This cover closes the right side of a toy car's body over a gearbox that sticks out of it; measure x forward from a line 52 mm ahead of the cover's rear end, y up from its mid-height, and z outward from the body's side. A link 14.6 mm wide leaves the body at x = 0, turns about a line at y = −15, z = −1.2 and swings from 15 to 90 degrees below level, while the gear case fills x = −9.2 to −24.4, reaching z = 12.3 at y = −0.5 to 6 and z = 6.9 down to y = −23. A thin outer panel will lie on the cover and hold it, with tubes 7.2 mm across that pass inward at (37.8, 3.3) and (−28.5, 3.3) and square 8.6 mm openings at (23.5, 8.6) and (−11.3, 8.6); expect knocks, dust and 100,000 pieces a year.

The gear case sets the depth. It reaches 12.3 mm out, so I put the inner face at 12.5 mm and, with a 1.5 mm wall, the outer face at 14 mm. The cover is an open dish of ABS, 122.5 mm long and 41.6 mm high, injection moulded and drawn straight off its core. A broad bevel joins sides and face, and both its inside edges have a radius of 1.5 mm.

A notch 18.6 mm wide, open at the bottom and up to y = −8.5, lets the link swing; at 15 degrees its top passes about 3.5 mm below the notch's edge at the outer face. A shallower notch in the lower rim clears the gear case. The panel's tubes go through 7.4 mm holes, which locate the dish, so it needs no screws of its own. Behind the panel's windows are 8 mm square openings, and three shallow louvres mark the face.

The model, in FreeCAD:

```python
"""Right flank."""

import math
import FreeCAD as App
import Part
from FreeCAD import Vector

WALL = 1.5
DRAFT = 1.0
TUBE_D = 7.2
BODY_HALF = 22
FLANK_R = 20.8
FLANK_BAND = 9
FLANK_FACE = 14
FLANK_BEVEL = 6
FLANK_PLAN = [(-70.5, -FLANK_R, 18.5), (52, -FLANK_R, 20), (52, FLANK_R, 20), (-70.5, FLANK_R, 18.5)]
LOUVRES = [(-9, 10), (-5.8, 10), (-2.6, 10)]
FLANK_SCREWS = [(-37.8, 3.3), (28.5, 3.3)]
WINDOWS, WINDOW_SIDE = [(-23.5, 8.6), (11.3, 8.6)], 8.6
GEARBOX_Y = 9.2
CASE_PLAN = [(-19.9, -23.4, 2), (19.9, -23.4, 2), (19.9, -8.2, 0.5), (28.9, -8.2, 3), (28.9, 2, 2), (34.3, 14.5, 3), (34.3, 20.8, 2), (20.6, 25.4, 1), (20.6, 31, 3), (9.5, 34.5, 8), (-8, 34.5, 8),
             (-21.6, 25, 8), (-28.9, 15, 4), (-28.9, -8.2, 3), (-19.9, -8.2, 0.5)]
CASE_TOP = 13.8
PLATE_T = 1.4


def tan(degrees):
    return math.tan(math.radians(degrees))


def profile(corners, z, inset=0.0, least=0.2):
    """The wire of an outline at z with its corners rounded, moved inward by inset; no radius falls under least."""
    points, edges, ends = [Vector(c[0], c[1], z) for c in corners], [], []
    for k, corner in enumerate(corners):
        come = (points[k] - points[k - 1]).normalize()
        go = (points[(k + 1) % len(points)] - points[k]).normalize()
        left_in, left_out = Vector(-come.y, come.x, 0), Vector(-go.y, go.x, 0)
        tip = points[k] + (left_in + left_out) * (inset / (1 + left_in.dot(left_out)))
        if len(corner) == 2:
            ends.append((tip, None, tip))
            continue
        turn = math.atan2(come.cross(go).z, come.dot(go))
        radius = max(corner[2] - math.copysign(1, turn) * inset, least)
        leg = radius * math.tan(abs(turn) / 2)
        middle = tip + (go - come).normalize() * (radius * (1 / math.cos(turn / 2) - 1))
        ends.append((tip - come * leg, middle, tip + go * leg))
    for (start, middle, end), following in zip(ends, ends[1:] + ends[:1]):
        if middle is not None:
            edges.append(Part.Arc(start, middle, end).toShape())
        edges.append(Part.LineSegment(end, following[0]).toShape())
    return Part.Wire(edges)


def rect(x0, x1, y0, y1, *radius):
    return [(x0, y0, *radius), (x1, y0, *radius), (x1, y1, *radius), (x0, y1, *radius)]


def around(at, width, height, *radius):
    return rect(at[0] - width / 2, at[0] + width / 2, at[1] - height / 2, at[1] + height / 2, *radius)


def stack(corners, levels):
    """Lofts one outline straight through levels (z, inset); sides that are flat become true planes."""
    solid = Part.makeLoft([profile(corners, z, inset) for z, inset in levels], True, True)
    faces, rebuilt = [], False
    for face in solid.Faces:
        if isinstance(face.Surface, Part.BSplineSurface) and len(face.Edges) == 4:
            points = [v.Point for v in face.OuterWire.OrderedVertexes]
            face = Part.Face(Part.makePolygon(points + points[:1]))
            rebuilt = True
        faces.append(face)
    return Part.Solid(Part.Shell(faces)) if rebuilt else solid


def pad(corners, z0, z1, draft=DRAFT):
    """Extrudes an outline from z0, narrowing by its draft toward z1."""
    return stack(corners, [(z0, 0), (z1, abs(z1 - z0) * tan(draft))])


def edges_at(shape, *heights):
    """The edges that lie level at those heights."""
    return [e for e in shape.Edges if any(all(abs(v.Z - z) < 0.001 for v in e.Vertexes) for z in heights)]


def flank_body(inset=0.0):
    """The left flank with its bevel, drawn with x to the rear and mirrored at the end into the right one; inset moves its faces inward."""
    lean = FLANK_BAND * tan(3)
    return stack(FLANK_PLAN, [(0, inset), (FLANK_BAND - 0.4 * inset, inset + lean), (FLANK_FACE - inset, FLANK_BEVEL + 0.4 * inset)])


def flank_room():
    """The hollow, rounded at both edges of the bevel."""
    room = flank_body(WALL)
    return room.makeFillet(WALL, edges_at(room, FLANK_BAND - 0.4 * WALL, FLANK_FACE - WALL))


LINK_NOTCH = rect(-9.3, 9.3, -FLANK_R - 3, -8.5, 1.5)
GEARBOX_NOTCH, GEARBOX_NOTCH_H = rect(0, GEARBOX_Y + CASE_TOP + PLATE_T + 0.5, -FLANK_R - 3, -FLANK_R + 4), CASE_PLAN[3][0] - BODY_HALF + 0.3


def make_left_flank():
    flank = flank_body().cut(flank_room())
    flank = flank.cut(pad(LINK_NOTCH, 0, FLANK_FACE, draft=-DRAFT))
    flank = flank.cut(pad(GEARBOX_NOTCH, 0, GEARBOX_NOTCH_H, draft=3))
    for x, y in FLANK_SCREWS:
        flank = flank.cut(Part.makeCylinder((TUBE_D + 0.2) / 2, WALL, Vector(x, y, FLANK_FACE - WALL)))
    for at in WINDOWS:
        window = Part.Face(profile(around(at, WINDOW_SIDE - 0.6, WINDOW_SIDE - 0.6, 0.5), FLANK_FACE - WALL))
        flank = flank.cut(window.extrude(Vector(0, 0, WALL)))
    for x, y in LOUVRES:
        louvre = pad(around((0, 0), 1.2, 3.6), FLANK_FACE, FLANK_FACE - 0.4, draft=20)
        louvre.Placement = App.Placement(Vector(x, y, 0), App.Rotation(Vector(0, 0, 1), 20))
        flank = flank.cut(louvre)
    return flank


result = make_left_flank().mirror(Vector(0, 0, 0), Vector(1, 0, 0))
Part.show(result)
```
